Please design the outer bearing for the hand crank shaft of a welding positioner.

The shaft is 15.95 mm across. Its far end is clamped rigidly to a worm that runs in two ball bearings of its own, the nearer 240 mm away. Your part sits in a bracket 25 mm thick with a 22 mm reamed bore. On the outer side the handwheel's hub turns 6 mm from the bracket's face, and it must not rub on painted steel if it is pushed inward.

A hard push of 150 N on the grip loads the bearing with about 230 N. It turns at some 60 rpm, up to 200 turns at a time, a few times a day, in grinding dust and with only an occasional drop of oil. We build 60 machines a year.

The load is small: 230 N over 16 × 28 mm is 0.5 MPa. Dust and scant oil matter more, so I turn a plain bush from phosphor bronze, which tolerates both at hand speed.

The shaft is already held by two bearings and a rigid coupling. A close third bearing would fight any misalignment and bind the crank. The bore is therefore 16.2 mm, 0.25 mm over the shaft before pressing; some of that is lost when the bush goes in.

The body is 22.06 mm across, a 0.06 mm press in the bracket, and 25 mm long, so it ends flush with the far face. A 1 mm taper leads it in.

A flange 28 mm across and 3 mm thick gives the hub bronze to touch and leaves 3 mm of free gap. It also stops the bush at the right depth.

The part in build123d (millimetres):

```python
"""Crank bush."""

from build123d import *

SUPPORT_T = 25
CRANK_BUSH_D = 22
CRANK_BUSH_FLANGE = (28, 3)
CRANK_BUSH_BORE, CRANK_BUSH_PRESS = 16.2, 0.06  # wide, as the coupling is rigid


def half_section(points, plane=Plane.XZ):
    """The section of a turned piece, from (diameter, z) points."""
    with BuildSketch(plane) as section:
        with BuildLine():
            Polyline([(d / 2, z) for d, z in points], close=True)
        make_face()
    return section.sketch


def turned(outer, inner=None):
    """The closed section between two contours that both rise in z."""
    return half_section(outer + (inner[::-1] if inner else [(0, outer[-1][1]), (0, outer[0][1])]))


def flanged_bush(bore, d, flange_d, flange_t, length):
    """Contours of a bush whose flange bears at z = 0."""
    end = length - flange_t
    return ([(flange_d - 1, -flange_t), (flange_d, 0.5 - flange_t), (flange_d, 0), (d, 0), (d, end - 1), (d - 1, end)],
            [(bore + 1, -flange_t), (bore, 0.5 - flange_t), (bore, end - 0.5), (bore + 1, end)])


CRANK_BUSH_CONTOURS = flanged_bush(CRANK_BUSH_BORE, CRANK_BUSH_D + CRANK_BUSH_PRESS, *CRANK_BUSH_FLANGE, SUPPORT_T + CRANK_BUSH_FLANGE[1])

with BuildPart() as bush:
    revolve(turned(*CRANK_BUSH_CONTOURS), Axis.Z)

result = bush.part
```
